In a mobile robot a heavy battery stands on a steel floor. Blocks ahead and behind already stop it sliding lengthwise; this part must keep it from lifting or shifting sideways. Datum: middle of the battery's base, x across the robot.
- Battery: 360 (x) × 150 × 235 mm high, 23 kg.
- On top: two foam pads, 6 mm thick, centred at x ±154, to be squeezed by 1 to 2 mm.
- Terminals on top: 22 mm across at x ±130, y 50. Keep 10 mm clear of them.
- Floor: four M6 threads at x ±196, y ±15.
- Load: jolts that lift with up to 226 N beyond the battery's weight.
- Dry bay. Must come off with a hand tool to change the battery.
- 300 a year.

A hat-shaped strap over the top does both jobs: its legs stop sideways movement and its crown holds the battery down. I cut it from 2 mm S235 and bend it four times, then powder coat it.

The legs stand 0.8 mm off the battery on each side, so it drops over without force. The crown's underside is at 239.2 mm, which squeezes the 6 mm pads by 1.8 mm and takes up the tolerances in height.

Each leg takes 113 N of the jolt. The pad presses 28 mm inside the leg, so the crown bends with 3.2 N m. At 50 mm width that is 95 MPa, well under the yield of 235 MPa. The 50 mm also leave 14 mm to the terminals and room for two screws in each foot. The feet have 6.6 mm holes for the M6 screws.

CAD program (FreeCAD, mm):

```python
"""Battery strap."""

import math
import FreeCAD as App
import Part
from FreeCAD import Vector

SIDES = (-1, 1)  # right, left
CLEAR = {3: 3.4, 4: 4.5, 5: 5.5, 6: 6.6, 8: 9}  # clearance holes, ISO 273 medium
SKIN = 2
BATTERY = (360, 150, 235)
BATTERY_STRAP = (50, 196, 15)
BATTERY_PLAY, BATTERY_PAD, PAD_SQUEEZE = 0.8, (40, 46, 6), 1.8


def front_view(points, y=0):
    """A closed outline through (u, v) or (u, v, corner radius)."""
    spots = [Vector(p[0], y, p[1]) for p in points]
    arcs, ends = [], []
    for i, (p, spot) in enumerate(zip(points, spots)):
        if len(p) == 3 and p[2]:
            radius = p[2]
            a = (spots[i - 1] - spot).normalize()
            b = (spots[(i + 1) % len(spots)] - spot).normalize()
            half = a.getAngle(b) / 2
            start = spot + a * (radius / math.tan(half))
            end = spot + b * (radius / math.tan(half))
            middle = spot + (a + b).normalize() * (radius / math.sin(half) - radius)
            arcs.append(Part.Arc(start, middle, end).toShape())
            ends.append((start, end))
        else:
            arcs.append(None)
            ends.append((spot, spot))
    edges = []
    for i, arc in enumerate(arcs):
        if arc:
            edges.append(arc)
        edges.append(Part.LineSegment(ends[i][1], ends[(i + 1) % len(ends)][0]).toShape())
    return Part.Face(Part.Wire(edges))


def both_halves(points):
    return [*points, *[(-p[0], *p[1:]) for p in reversed(points)]]


def beside(points, by):
    """The open line moved square to itself, to its left; corner radii follow."""
    ways = [(Vector(*b[:2]) - Vector(*a[:2])).normalize() for a, b in zip(points, points[1:])]
    line = []
    for p, a, b in zip(points, [ways[0], *ways], [*ways, ways[-1]]):
        q = Vector(*p[:2]) + Vector(-a.y - b.y, a.x + b.x, 0) * (by / (1 + a.dot(b)))
        line.append((q.x, q.y, p[2] - by * math.copysign(1, a.cross(b).z) if len(p) == 3 and p[2] else 0))
    return line


def strip(points, thickness):
    """The section of bent sheet, whose middle runs through the points."""
    return beside(points, thickness / 2) + beside(points, -thickness / 2)[::-1]


def holes(places, d, depth):
    """Holes that go from each place against its z."""
    return [Part.makeCylinder(d / 2, depth + 0.5, place - Vector(0, 0, depth)) for place in places]


def corners(x, y, z=0):
    return [Vector(i * x, j * y, z) for j in SIDES for i in SIDES]


width, x, y = BATTERY_STRAP
side, top, r = BATTERY[0] / 2 + SKIN / 2 + BATTERY_PLAY, BATTERY[2] + BATTERY_PAD[2] - PAD_SQUEEZE + SKIN / 2, 1.5 * SKIN
section = strip(both_halves([(x + 11, SKIN / 2), (side, SKIN / 2, r), (side, top, r)]), SKIN)
strap = front_view(section, -width / 2).extrude(Vector(0, width, 0))
strap = strap.cut(holes(corners(x, y, SKIN), CLEAR[6], SKIN + 1))

result = strap
Part.show(result)
```
